Two wide-angle cameras look out from slanted faces on a rover's nose. Each needs a housing that holds and protects it; that makes two a year. Datum: the mounting face, z outward along the lens's axis.

- Camera: a body of 28 x 28 x 12 mm that stands on the face, then a 26 mm barrel up to z = 21. The glass ends at z = 25.2. The camera has no fixing holes.
- The housing must stay out of the fisheye's view.
- Face: flat, 58 x 58 mm, with pilot holes for 2.9 x 19 mm tapping screws at (±17, ±17).
- The cable leaves through the face, behind the camera.
- Environment: sun, blown sand and knocks from stones.

The camera has no holes of its own, so the housing must clamp it. A pocket of 28.4 x 28.4 mm, 12.5 mm deep, takes the body, and a 26.4 mm hole lets the barrel through. A pocket only as deep as the body is high would not clamp: a print that comes out 0.2 mm too deep would leave the camera loose by as much. So the pocket is 0.5 mm deeper than the body, and a frame of soft foam goes round the barrel, 1 mm thick and 28 mm square with a 26 mm hole; squeezed to half between body and housing, it presses the camera onto the face. In a pocket 0.2 mm too deep it is still squeezed by 0.3 mm.

The block is 50 x 50 x 18 mm. At 18 mm the barrel still stands 3 mm proud and the glass 7 mm, so the fisheye looks over the front. The width leaves 10.8 mm of nylon beside the camera against stones, and a 4 mm margin on the face.

The four screws sit in 6 mm counterbores, 5.5 mm deep, with their heads below the front. From there 6.5 mm of each screw reaches into the face.

Two a year rule out a mould. PA12 powder printing makes the pocket and counterbores in one go. The corners are rounded to 5 mm and the front edge to 1.5 mm.

CAD program (build123d, mm):

```python
"""Camera pod."""

from build123d import *

def corners(x, y):
    return [(i * x, j * y) for i in (-1, 1) for j in (-1, 1)]


POD, POD_T, POD_BOLT, LENS_D, MODULE = 50, 18, 17, 26, 28
LOW = (Align.CENTER, Align.CENTER, Align.MIN)
CUT = Mode.SUBTRACT
POD_ROOM, POD_SEAT = 12.5, 12.5  # the room is 0.5 deeper than the camera's body, for a frame of 1 mm foam squeezed to half

with BuildPart() as pod:
    with BuildSketch():
        RectangleRounded(POD, POD, 5)
    extrude(amount=POD_T)
    fillet(pod.edges().group_by(Axis.Z)[-1], 1.5)
    Box(MODULE + 0.4, MODULE + 0.4, POD_ROOM, align=LOW, mode=CUT)
    with Locations((0, 0, POD_T)):
        Hole(LENS_D / 2 + 0.2)
        with Locations(*corners(POD_BOLT, POD_BOLT)):
            CounterBoreHole(1.6, 3, POD_T - POD_SEAT)

result = pod.part
```
